On a robot arm's shoulder, a 150 mm collar carries a ring of ten countersunk M8 heads and one pin, all just under its surface, which have to be hidden and kept clean yet reached again for service without tools. The collar is 32 mm long, from a 154 mm neck to its free end; the heads' countersinks are 18.7 mm wide and centred 21 mm from the neck. Nothing loads the cover but hands and wiping, indoors at 0 to 45 °C, and 300 are needed a year.

A cover that moves aside without tools and has no joint line can be a closed elastic ring. I mould it in EPDM, which stands ageing and cleaning.

The free bore is 148.1 mm, so on the 150 mm collar it stretches by 1.3% and grips by itself, with no adhesive to renew. It can be rolled aside to reach the screws.

The width is the collar's full 32 mm. The countersinks end 21 + 9.4 = 30.4 mm from the neck, so 1.6 mm of rubber still lies beyond them. The outside is moulded at 152.1 mm, which makes the wall 2 mm before stretching. The edge at the free end has a 0.8 mm chamfer, so a passing sleeve catches it less; the other edge stays square against the neck. Stretched on the collar, the band measures about 154 mm outside, so it lies level with the neck. Moulded at the neck's own 154 mm, it would grow to about 155.9 mm, and that square edge would stand 0.9 mm above the neck, where it could catch a sleeve and hold dirt.

The part in FreeCAD (millimetres):

```python
"""Base band."""

import FreeCAD as App
import Part
from FreeCAD import Vector

J1_HEIGHT = 150  # mounting face to the moving seam of J1
SHOULDER_HEIGHT = 364
BAND_STRETCH = 0.95  # a band's bore is so many times BAND_THICK under its seat

LARGE_OD = 150
LARGE_BODY = 58
BAND_THICK = 2
NECK_END = 124
COLLAR_END = SHOULDER_HEIGHT - J1_HEIGHT - LARGE_BODY


def band_section(seat, width, thick):
    """A rubber band. Its bore is drawn as moulded, under the size of its seat."""
    bore = seat - BAND_STRETCH * thick
    od = bore + 2 * thick  # stretched on its seat, the band grows level with the neck
    chamfer = 0.4 * thick
    return Part.Face(Part.makePolygon([
        Vector(bore / 2, 0, 0),
        Vector(od / 2, 0, 0),
        Vector(od / 2, 0, width - chamfer),
        Vector(od / 2 - chamfer, 0, width),
        Vector(bore / 2, 0, width),
        Vector(bore / 2, 0, 0),
    ]))


section = band_section(seat=LARGE_OD, width=COLLAR_END - NECK_END, thick=BAND_THICK)
result = section.revolve(Vector(0, 0, 0), Vector(0, 0, 1), 360)
Part.show(result)
```
